Needed: a shelf from which a twin AAA holder hangs, open side down, inside a round toy robot. There is one on each side of the robot, and I want a single part for both.

Datum is the shelf's centre, x along the cells. Two hexagon posts with M3 threads come down from above at x = ±33, and the shelf is screwed up against them. The holder is 52 by 24.5 mm and takes M2.5 screws at (-12, -5.75) and (12, 5.75).

Two things stand close by. The scrap box's wall is 21.5 mm from the centre on the inner side. On the outer side, a post 6.4 mm over its corners stands 37.3 mm along and 9.9 mm out, at the front end only.

Holder and cells weigh 27 g, but a thumb pushes new cells up with about 20 N. 40,000 a year; dry indoor use.

The thumb sets the strength, since the cells themselves weigh next to nothing. A flat plate does the job, so I laser-cut it from 3 mm plywood.

The plate is 54 by 30 mm, a little larger than the holder all round. Carrying that width out to the M3 posts would run into the post on the outer side, whose near corner is less than 7 mm from the centre line. The ends therefore narrow to round ears 10 mm wide, 76 mm over all.

All four holes are 3.2 mm. That is a close fit for M3 and leaves the M2.5 holder screws some room to settle. The outline and the hole pattern look the same after half a turn, so one part serves both sides of the robot.

At 20 N in the middle of the 66 mm span, the moment is 330 N mm. On a section of 30 by 3 mm that is 7 MPa. Where the ears begin it is 60 N mm on 10 mm, or 4 MPa.

The model, in build123d:

```python
"""Battery shelf. Drawn as the holder lies on it: the cells run along x."""

from build123d import *

SIDES = (1, -1)
PLY = 3
M3_HOLE = 3.2
WINDOW_CORNER = 2
HANGER_SPAN = 66
SHELF_W, SHELF_L, SHELF_EAR = 30, 54, 10
CELL_PITCH = 11.5
HOLDER_HOLES = [(-12, -CELL_PITCH / 2), (12, CELL_PITCH / 2)]

with BuildPart() as shelf:
    with BuildSketch():
        RectangleRounded(SHELF_L, SHELF_W, WINDOW_CORNER)
        SlotCenterToCenter(HANGER_SPAN, SHELF_EAR)
        with Locations(*[(end * HANGER_SPAN / 2, 0) for end in SIDES], *HOLDER_HOLES):
            Circle(M3_HOLE / 2, mode=Mode.SUBTRACT)
    extrude(amount=PLY)

result = shelf.part
```
